Last pinion of a steering servo: it turns the output gear and carries the wheel that drives it.

Take the lower thrust face as zero.
- Fixed pin, 2 mm h5; the pinion turns on it at 300 rpm, greased.
- Upper thrust face at 6.2 mm.
- Output gear: 33 teeth, module 0.5, 20 degrees, shift −0.4, from 0 to 3.6 mm, axis 10.75 mm away. It needs 1.1 N m at stall.
- Driving wheel: hardened steel, bore 4.00 mm, 2 mm thick; it must sit above 4.0 mm and be fast to the pinion.

Free play matters, so keep the running fit close. Our grinders take no bore under 3 mm. We need 20,000 a year.

Centres of 10.75 mm at module 0.5 make 43 teeth in all, so the pinion has 10. A shift of +0.4 answers the gear's −0.4 and removes nearly all undercut.

The output's 1.1 N m at 8.25 mm radius is 133 N. Over 3.5 mm of shared width the tooth sees 133 / (3.5 × 0.5 × 0.3) = 253 MPa, reversing in use, so the steel is 16MnCr5, hobbed and case-hardened.

The teeth are 4 mm long, with a spigot of 4.02 × 2 mm above them. Its 0.02 mm press holds the wheel; the spigot is ground, as a knurl would not bite into hard steel. The whole is 6 mm long and has 0.2 mm of end play.

The bore is 2.015 mm. It is too small to grind, so it is reamed, then lapped by hand once the part is hard and its wheel is on. A chamfer at the free end of the teeth helps them find their mesh.

The model, in build123d:

```python
"""Third pinion."""

import math
from collections import namedtuple
from build123d import *

LEAD_IN = 0.3
Gear = namedtuple("Gear", "module teeth shift width backlash")
PRESSURE_ANGLE, BACKLASH, SLOW_PINION_BACKLASH = 20, 0.02, 0.01  # off each gear's teeth; less off the last two pinions, whose tips are narrow
WHEEL_3 = Gear(0.4, 35, -0.4, 2.0, BACKLASH)
PINION_3 = Gear(0.5, 10, 0.4, 4.0, SLOW_PINION_BACKLASH)
PIN_D = 2.0
PRESS = 0.02
GEAR_PLAY = 0.015  # of a gear on its pin: the bore is too small to grind, so it is reamed, and lapped by hand once it is hard and its wheel is on
EDGE = 0.15  # chamfer where a wall is too thin for the full lead-in
HUB_3_D = 4.0


def tip_d(gear):
    return gear.module * (gear.teeth + 2 + 2 * gear.shift)


def root_d(gear):
    return gear.module * (gear.teeth - 2.5 + 2 * gear.shift)


def polar(radius, angle, x=0.0):
    return x + radius * math.cos(angle), radius * math.sin(angle)


def gear_outline(gear):
    """Involute teeth, the first on +x."""
    pressure = math.radians(PRESSURE_ANGLE)
    pitch_r = gear.module * gear.teeth / 2
    base_r, root_r, tip_r = pitch_r * math.cos(pressure), root_d(gear) / 2, tip_d(gear) / 2
    thickness = gear.module * (math.pi / 2 + 2 * gear.shift * math.tan(pressure)) - gear.backlash

    def half_angle(r):
        roll = math.acos(min(base_r / r, 1))
        return thickness / (2 * pitch_r) + math.tan(pressure) - pressure - math.tan(roll) + roll

    foot_r = max(base_r, root_r)
    radii = [foot_r + (tip_r - foot_r) * (k / 4) ** 1.5 for k in range(5)]
    step, edges = 2 * math.pi / gear.teeth, []
    for n in range(gear.teeth):
        rise, fall = ([polar(r, n * step + side * half_angle(r)) for r in radii] for side in (-1, 1))
        left, right, following = (polar(root_r, n * step + a) for a in (-half_angle(root_r), half_angle(root_r), step - half_angle(root_r)))
        edges += [Edge.make_spline(rise), Edge.make_three_point_arc(rise[-1], polar(tip_r, n * step), fall[-1]), Edge.make_spline(fall[::-1])]
        edges.append(Edge.make_three_point_arc(right, polar(root_r, (n + 0.5) * step), following))
        if root_r < base_r:
            edges += [Edge.make_line(left, rise[0]), Edge.make_line(fall[0], right)]
    return Face(Wire(edges))


def turned(points, x=0.0):
    """The solid that a half section of (radius, z) points sweeps about an upright axis at x."""
    with BuildPart(mode=Mode.PRIVATE) as solid:
        with BuildSketch(Plane.XZ):
            Polygon(*[(x + r, z) for r, z in points], align=None)
        revolve(axis=Axis((x, 0, 0), (0, 0, 1)))
    return solid.part


def bore(d, length, lower=EDGE, upper=EDGE):
    """A through hole from z = 0, chamfered at both mouths."""
    r = d / 2
    return turned([(0, 0), (r + lower, 0), (r, lower), (r, length - upper), (r + upper, length), (0, length)])


def tooth_lead_in(gear, z, inward):
    """What a chamfer takes off the ends of a pinion's teeth at its face z, so that they find their mesh."""
    r = tip_d(gear) / 2
    return turned([(r - 2 * LEAD_IN, z - inward * LEAD_IN), (r + LEAD_IN, z - inward * LEAD_IN), (r + LEAD_IN, z + 2 * inward * LEAD_IN)])


gear = PINION_3
spigot_d = HUB_3_D
spigot = WHEEL_3.width

r, top = (spigot_d + PRESS) / 2, gear.width + spigot
with BuildPart() as shaft:
    extrude(gear_outline(gear), amount=gear.width, dir=(0, 0, 1))
    add(tooth_lead_in(gear, 0, 1), mode=Mode.SUBTRACT)
    add(turned([(0, gear.width), (r, gear.width), (r, top - LEAD_IN), (r - EDGE / 2, top), (0, top)]))
    add(bore(PIN_D + GEAR_PLAY, top), mode=Mode.SUBTRACT)

result = shaft.part
```
